The front of a battery case carries its switchgear, boards and connections. Positions (x; z) in mm are from the middle of the case's lower front edge.

- Opening: 430.5 × 165.
- Frame threads M3: (±207; 7.85, 82.35, 156.85), (±69; 7.85, 156.85).
- Handles M5, 920 N outward each, with frame posts behind: (±190; 23, 143).
- Bodies passing through: display 70×42 (−8;117), address switch 22.3×10.6 (−87.5;36), sockets 16×17 (−58.5;39.3) and 32×17 (−30.3;39.3), breaker 45×45 (85.5;54.5), terminal sleeves 43×26.5 (±129.5;112.25).
- Button, 12 thread: (54;70). Key stems 3.5: (40.5; 103.5, 115, 126.5, 138).
- Lamps 3, z 36: x −133, −128, −123, −118, −110.5, −103. Reset: (−70.5;36).
- Slot 10×2.5, at the overlay's notch: (53;81.75).
- M4: terminals (±99.5, ±159.5; 114.5), earth (143.5;30.5), earth lead (124;23), breaker bracket (85.5; 22, 87).
- M3 board supports: (−131;43.5), (−70;54.5), (−7;43.5), (±53; 92, 142).
- 3,000 a year, indoors.

Everything here lies in one plane, so the panel is a flat laser-cut sheet, 430 × 164.75 mm, with no bends.

I choose 2 mm DC01. The ten M3 screws are countersunk 1.05 mm deep, which leaves 0.95 mm of full hole behind each countersink.

The handle holes are plain 5.5 mm clearance. The screws come from behind through the frame post, so the panel is only clamped between post and handle, and the post takes the 920 N.

Openings for rigid bodies are 0.6 mm larger than the body; those for the terminal sleeves are 1 mm larger. Lamps and reset get 3.5 mm holes, the keys 6 mm.

Boards, bracket, terminals and earth points use pressed-in hardware: 5.4 mm holes for M4 nuts, 4.2 mm for M3 standoffs and 4 mm for studs. None of it has to be held from the far side while the panel is built up at the bench. There is also a 10 × 2.5 mm slot below the keys.

The part in build123d (millimetres):

```python
"""Front panel. Drawn as seen from the front, with its face at z = 0."""

from build123d import *

WIDTH = 432.5
HEIGHT = 166
COVER = 1
SKIN = 1.2
FRAME = 1.5
PLATE = 2
IN_Z = HEIGHT - COVER
MID_Z = (SKIN + IN_Z - FRAME) / 2
SEAM = 0.25
EDGE_X, INNER_X, EDGE_Z = 207, 69, 74.5
POST_SCREWS = [(s * EDGE_X, MID_Z + k * EDGE_Z) for s in (-1, 1) for k in (-1, 0, 1)]
LIP_SCREWS = [(s * INNER_X, MID_Z - EDGE_Z) for s in (-1, 1)]
RAIL_SCREWS = [(s * INNER_X, MID_Z + EDGE_Z) for s in (-1, 1)]
PANEL_SCREWS = POST_SCREWS + LIP_SCREWS + RAIL_SCREWS
SUNK_HEAD = 5.5
CLEAR = {3: 3.4, 4: 4.5, 5: 5.5, 6: 6.6}
CLINCH = {3: (4.2, 6.3, 1.5), 4: (5.4, 7.9, 2), 6: (8.7, 11, 4)}  # shank, body, height
HANDLE_X = 190
HANDLE_Z = 83
HANDLE_SPAN = 120
HANDLE_SCREWS = [(s * HANDLE_X, HANDLE_Z + k * HANDLE_SPAN / 2) for s in (-1, 1) for k in (-1, 1)]
WINDOW_AT = (-8, 117)
LCD = (70, 42, 6.5)
KEYS = [(40.5, 138 - k * 11.5) for k in range(4)]
KEY_HOLE = 6
NOTCH, NOTCH_AT = (10, 2.5), (53, 81.75)
BUTTON_AT = (54, 70)
BUTTON_THREAD = 12
ROW_Z = 36
GREEN_LEDS = [(-133 + k * 5, ROW_Z) for k in range(4)] + [(-103, ROW_Z)]
RED_LED, RESET_AT = (-110.5, ROW_Z), (-70.5, ROW_Z)
DIP = (22.3, 10.6)
DIP_AT = (-87.5, ROW_Z)
JACK, JACK_Z, JACK_X, TWIN_X = (16, 17), 39.3, -58.5, -30.3  # 8P8C sockets to IEC 60603-7
PLAY = 0.6
EARTH_AT = (143.5, 30.5)  # takes the installer's M4 earth screw, on a land masked from the paint
BOND_PANEL = (124, 23)  # stud for the earth lead, also on a land masked from the paint
BLOCK_X = 129.5
BLOCK_Z = 114.5
FIXING_X = 30
COPPER = 3
CONDUCTOR_W = 39
PAD_EDGE = 9
TAIL_Y = -12
SLEEVE, SLEEVE_Y = (CONDUCTOR_W + 4, PAD_EDGE - TAIL_Y + COPPER / 2 + 4, 6), (PAD_EDGE + TAIL_Y - COPPER / 2) / 2  # through the panel
BLOCK_SCREWS = [(s * BLOCK_X + k * FIXING_X, BLOCK_Z) for s in (-1, 1) for k in (-1, 1)]
BREAKER_AT = (85.5, 54.5)
NOSE = 45
BRACKET_STUD = 32.5
BRACKET_STUDS = [(BREAKER_AT[0], BREAKER_AT[1] + s * BRACKET_STUD) for s in (-1, 1)]
PORT_STANDOFFS = [(-131, 43.5), (-70, 54.5), (-7, 43.5)]
DISPLAY_AT = (0, 117)
DISPLAY_STANDOFFS = [(DISPLAY_AT[0] + x, DISPLAY_AT[1] + z) for x in (-53, 53) for z in (-25, 25)]
SIDES = (-1, 1)

openings = [(WINDOW_AT, LCD[:2]), (DIP_AT, DIP), ((JACK_X, JACK_Z), JACK), ((TWIN_X, JACK_Z), (2 * JACK[0], JACK[1])), (BREAKER_AT, (NOSE, NOSE))]
with BuildPart() as panel:
    with BuildSketch():
        RectangleRounded(WIDTH - 2 * (COVER + SEAM), IN_Z - SEAM, 2, align=(Align.CENTER, Align.MIN))
        for at, (w, h) in openings:
            with Locations(at):
                RectangleRounded(w + PLAY, h + PLAY, 0.5, mode=Mode.SUBTRACT)
        with Locations([(s * BLOCK_X, BLOCK_Z + SLEEVE_Y) for s in SIDES]):  # behind the terminal blocks
            RectangleRounded(SLEEVE[0] + 1, SLEEVE[1] + 1, 1, mode=Mode.SUBTRACT)
        with Locations(NOTCH_AT):
            Rectangle(*NOTCH, mode=Mode.SUBTRACT)
    extrude(amount=-PLATE)
    with Locations(PANEL_SCREWS):
        CounterSinkHole(CLEAR[3] / 2, SUNK_HEAD / 2, PLATE, 90)
    for d, places in [(CLEAR[5], HANDLE_SCREWS), (KEY_HOLE, KEYS), (BUTTON_THREAD + 0.2, [BUTTON_AT]), (3.5, GREEN_LEDS + [RED_LED, RESET_AT]),
                      (CLINCH[4][0], BLOCK_SCREWS + [EARTH_AT]), (CLINCH[3][0], PORT_STANDOFFS + DISPLAY_STANDOFFS), (4, BRACKET_STUDS + [BOND_PANEL])]:
        with Locations(places):
            Hole(d / 2, PLATE)

result = panel.part
```
